Design the tube that carries a spray nozzle below a drone's lower rotor. It stands still while the motor's hollow shaft turns round it. Heights are from the motor's mounting face, down positive.

- Top: screws into an M16 x 1 thread from -10 to 0.
- Shaft: 17 mm bore, from 2 to 89.5; no contact allowed.
- Steady bearing in the rotor's hub: 17 x 26 x 5 mm, from 106 to 111. It is slid on from above and needs a stop below.
- Nozzle collar: 18.1 mm bore, glued on from 122 to 160.
- Inside run an 8 mm hose and a 2.6 mm lead, pulled through by hand.
- The nozzle weighs about 0.35 kg, with its centre some 180 mm under the bearing. Allow 5 g sideways.
- Pesticide and fertiliser drip on it. Yearly need: 80,000.

Three outside diameters follow from what goes over the rod: 16 mm through the shaft, which leaves 0.5 mm all round; 16.98 mm for the bearing; and 18 mm below, whose shoulder stops the bearing and whose surface takes the glued collar. They grow downward, so the bearing slides on from the top.

The bore is 12 mm. Hose and lead side by side take 10.6 mm, and both ends are eased by 0.5 mm so that they don't cut.

Strength is no problem: 0.35 kg x 5 g x 0.18 m is 3.1 N m, about 11 MPa in the 16 mm section. Corrosion decides the material, so I use stainless 304. The rod is sawn from tube to 170 mm, turned, and threaded M16 x 1 over its top 10 mm.

The model, in FreeCAD:

```python
"""Spray rod. Stands still inside the lower motor's shaft; M16 x 1 at its top.

z points up, and the motor's mounting face lies at z = -30.
"""

import FreeCAD as App
import Part
from FreeCAD import Vector

MOUNT_HALF = 30
SEAT_Z = 88
BLADE_ROOT = 9
WASHER_T = 2.5
BOSS_Z = SEAT_Z + 4
CLAMP_Z = BOSS_Z + 2 * WASHER_T + BLADE_ROOT
CLAMP_T = 5
ROD_D = 16
ROD_TUBE = 18
ROD_BORE = 12
ROD_TOP = -20
ROD_END = -190
ROD_EASE = 0.5
STEADY_BORE = 17
ROD_SEAT = STEADY_BORE - 0.02
ROD_SHOULDER = -MOUNT_HALF - CLAMP_Z - CLAMP_T


def turned(profile):
    """A profile of (radius, z), revolved."""
    points = [Vector(r, 0, z) for r, z in profile]
    section = Part.Face(Part.makePolygon(points + points[:1]))
    return section.revolve(Vector(0, 0, 0), Vector(0, 0, 1), 360)


ROD_STEP = ROD_SHOULDER + CLAMP_T + 2
ROD_OUTSIDE = [(ROD_D, ROD_TOP), (ROD_D, ROD_STEP), (ROD_SEAT, ROD_STEP - 1), (ROD_SEAT, ROD_SHOULDER), (ROD_TUBE, ROD_SHOULDER)]
ROD_INSIDE = [
    (ROD_BORE + 2 * ROD_EASE, ROD_END),
    (ROD_BORE, ROD_END + ROD_EASE),
    (ROD_BORE, ROD_TOP - ROD_EASE),
    (ROD_BORE + 2 * ROD_EASE, ROD_TOP),
]

result = turned([(d / 2, z) for d, z in (*ROD_OUTSIDE, (ROD_TUBE, ROD_END), *ROD_INSIDE)])
Part.show(result)
```
